Above a robot's lidar slot, the column's front cover is open underneath; close it. Measured from the column's axis, the cover's lower edge is a half circle of 208.4 mm radius with a bulge of 69 mm radius centred 184 mm ahead. Its rear seam lies 0.5 mm ahead of the axis. The lidar, 56 mm across and 222 mm ahead, ends 4.1 mm below that edge. Two upright 3 mm walls hang from the new part, each from 199 mm out and 2 mm ahead to 31 mm out and 170 mm ahead. The frame's 30 mm square posts, centred 65 mm to each side and 55 mm ahead and 65 mm behind, stay in place when the cover is drawn off forward. It bears only the walls. 300 a year.

The lidar decides the thickness. Of the 4.1 mm under the cover's edge, a 3 mm sheet and a 0.1 mm glue line leave 1 mm of air; a 4 mm sheet would touch. So this is a flat plate without ribs or screw heads, routed from white ABS sheet, which bonds to covers and walls of the same plastic. It is not laser cut: ABS melts and chars under the beam, and gives off hydrogen cyanide.

Its outline follows the cover's edge and bulge, so the joint is flush from outside. In the two sharp corners where bulge and half circle meet, a 6 mm cutter leaves 0.5 mm standing, which is filed off. The notch for the frame is 176 mm wide and reaches 78 mm ahead of the axis, 8 mm clear of the front posts. It is open to the rear, because the plate leaves with the cover and has to slide forward past the posts. Its inner corners have a radius of 8.

The model, in CadQuery:

```python
"""Slot ceiling, drawn where it sits in the robot: z runs up the column's axis from the floor, and -y is ahead.

The cover's lower edge lies at FRONT_Z.
"""

import cadquery as cq

WALL = 3  # formed and moulded covers
SEAM = 0.5  # half the gap between two covers
BOND = 0.1  # glue line
BASE_R = 275
COLUMN = [(100, 277, 277, 277), (160, 274, 274, 274), (182, 271, 271, 271), (205, 263, 263, 263), (240, 244, 244, 244),
          (270, 226, 226, 226), (303, 208, 208, 208), (367, 181, 180, 180), (430, 162, 159, 161), (494, 149, 145, 150),
          (558, 141, 135, 145), (600, 138, 130, 144), (655, 137, 125, 146), (720, 137, 121, 154), (768, 138, 119, 162), (900, 142, 116, 179)]
SLOT_Z = 269
SLOT_H = 30
CAP_Y = -184
CAP_R = 69
POST = 30
POST_X = 65
POST_Y = (-55, 65)


def blend(places, values, at):
    """The value at a place, on a smooth curve through the given ones that never overshoots them."""
    at = min(max(at, places[0]), places[-1])
    rates = [(v - u) / (b - a) for a, b, u, v in zip(places, places[1:], values, values[1:])]
    slopes = [0, *(2 * p * q / (p + q) if p * q > 0 else 0 for p, q in zip(rates, rates[1:])), 0]
    k = max(i for i, place in enumerate(places[:-1]) if place <= at)
    step = places[k + 1] - places[k]
    t = (at - places[k]) / step
    return ((1 + 2 * t) * values[k] + t * step * slopes[k]) * (1 - t) ** 2 + ((3 - 2 * t) * values[k + 1] + (t - 1) * step * slopes[k + 1]) * t * t


WIDTH = 1


def column_size(z, which):
    """Half width or depth of the column at a height."""
    return blend([row[0] for row in COLUMN], [row[which] for row in COLUMN], z)


def frame_notch(plane):
    """The way for the frame's posts, and for the cables that run up between them."""
    x, y = POST_X + POST / 2 + 8, POST_Y[0] - POST / 2 - 8
    return (
        plane.center(0, y)
        .box(2 * x, 20 - y, WALL, centered=(True, False, False))
        .edges("|Z and <Y")
        .fillet(8)
    )


CEILING_Z = SLOT_Z + SLOT_H
FRONT_Z = CEILING_Z + WALL + BOND

plane = cq.Workplane("XY", origin=(0, 0, CEILING_Z))
cap = plane.center(0, CAP_Y).circle(CAP_R).extrude(WALL)
behind = plane.center(0, -SEAM).box(2 * BASE_R, BASE_R, WALL, centered=(True, False, False))

ceiling = (
    plane.circle(round(column_size(FRONT_Z, WIDTH), 1))
    .extrude(WALL)
    .union(cap)
    .cut(behind)
    .cut(frame_notch(plane))
)

result = ceiling
```
